Two of these hold the fixed half of a resolver in a servo motor, and must let it be turned for setting before they are tightened. The resolver is 52.4 mm across, with a groove 2.8 wide and 48.8 across at its floor. An M3 screw stands at 30.5 mm radius, parallel to the axis, and may pull with 1,000 N. Taking the groove's forward wall as datum, the housing has a ledge at the same height from 35 mm radius outward, and the screw's post ends 3 mm below. Nothing may touch the groove's floor. The yearly number is 6,000.

The screw pulls midway between groove and ledge, so the piece is a small bridge. A round one works in any position and is turned, drilled and parted off from bar.

At 11.6 mm across, its rim reaches 1.5 mm into the groove and stops 0.3 short of the floor. On the other side it lies about 1.3 mm on the ledge. A 2.2 mm rim enters the 2.8 groove freely.

Alone, that rim would see nearly 390 MPa under 1,000 N, too near yield for 11SMnPb30. A hub 8 across and 2.5 long underneath brings it to about 130. The hub fits between resolver and ledge and ends 0.5 mm above the post, so the pull goes into the clamp and not the post. The hole is 3.4 mm.

The model, in build123d:

```python
"""Resolver cleat. Its rim lies in the resolver's groove and on a ledge; the screw pulls between the two, where the hub stiffens it."""

from build123d import *

EDGE_BREAK = 0.3
M3 = 3
M4 = 4
CLEARANCE = {M3: 3.4, M4: 4.5}
CLEAT_D, CLEAT_T, CLEAT_HUB_D, CLEAT_HUB_L = 11.6, 2.2, 8, 2.5
ON_BASE = (Align.CENTER, Align.CENTER, Align.MIN)
UNDER_BASE = (Align.CENTER, Align.CENTER, Align.MAX)

with BuildPart() as cleat:
    Cylinder(CLEAT_D / 2, CLEAT_T, align=ON_BASE)
    Cylinder(CLEAT_HUB_D / 2, CLEAT_HUB_L, align=UNDER_BASE)
    chamfer(cleat.edges().sort_by(Axis.Z)[0], EDGE_BREAK)
    Hole(CLEARANCE[M3] / 2)

result = cleat.part
```
